A quarter-turn lever latches a boat's windshield door. Under it, on the door's back, sits a part that limits its turn. Sizes are from the pivot's axis and the door's back.

- Pivot: a steel sleeve, 10 mm across, standing on the door.
- Lever: two opposite keys, 5 mm wide, spanning 24 mm, with their undersides 3.5 mm up. Seen from behind the door, they turn anticlockwise from level (0°) to upright (90°), and must stop at both, within 2°.
- Wave spring, 10.5 × 18 mm: it rests on this part, 3 mm up, and presses with 120 N.
- Door: two blind holes, 4.2 mm across and 3.5 deep, 9.5 mm above and below the pivot, to stop this part turning.
- A fixed flange's edge passes 18 mm from the pivot and needs 4 mm of clearance.
- A hand may force the lever with 5.4 N·m against either stop.
- Salt water, sun, 70 °C; 10,000 a year.

Stops, a spring seat and pegs in one piece, by the thousand and in salt water, point to injection moulding. Glass-filled nylon, PA6-GF30, is stiff enough and doesn't corrode.

The base is a disc 26 mm across, which leaves 5 mm to the flange, and 3 mm thick under the spring. Its bore is 10.3 mm, free on the sleeve.

Two stops stand in opposite quarters of the rim, 3.5 mm wide and 4.5 mm high. Inside them is 19 mm for the 18 mm spring. Their faces are set back 2.5 mm from the centre lines, half a key's width, so the keys turn 90°, and about a degree more for the draft. Each key overlaps its stop by about 2.5 × 4 mm. Forced with 5.4 N·m, each contact carries 250 N, or 25 MPa.

Two 3.9 mm pegs, 3 mm long, drop into the door's holes without reaching the bottom. Their 0.3 mm of play lets the base turn 0.9° either way; with half a degree for the draft, each stop is at most about 1.4° out, within the 2° allowed. Under the same torque they see about 24 MPa in shear. The stops have 1° of draft.

The part in CadQuery (millimetres):

```python
"""Latch base. Disc on two pegs; the lever's keys swing a quarter turn between its two stops."""

import cadquery as cq

LATCH_THREAD = 5
PITCHES = {4: 0.7, 5: 0.8}  # metric coarse
BASE_D, BASE_T, STOP_W, STOP_H = 26, 3, 3.5, 4.5
SLEEVE_D = 10
PEG_HOLE_D, PEG_H, PEG_AT = LATCH_THREAD - PITCHES[LATCH_THREAD], 3, 9.5
MOULD_PLAY = 0.3
DRAFT = 1
KEY_W = 5

disc = cq.Workplane("XY").circle(BASE_D / 2).circle((SLEEVE_D + MOULD_PLAY) / 2).extrude(BASE_T)

sweep_at = (BASE_D - KEY_W) / 2
stop_profile = (
    cq.Sketch()
    .circle(BASE_D / 2)
    .circle(BASE_D / 2 - STOP_W, mode="s")
    .push([(sweep_at, sweep_at), (-sweep_at, -sweep_at)])
    .rect(BASE_D, BASE_D, mode="s")
    .reset()
)
stops = (
    cq.Workplane("XY")
    .workplane(offset=BASE_T)
    .placeSketch(stop_profile)
    .extrude(STOP_H, taper=DRAFT)
)

pegs = (
    cq.Workplane("XY")
    .pushPoints([(0, -PEG_AT), (0, PEG_AT)])
    .circle((PEG_HOLE_D - MOULD_PLAY) / 2)
    .extrude(-PEG_H)
)

result = disc.union(stops).union(pegs)
```
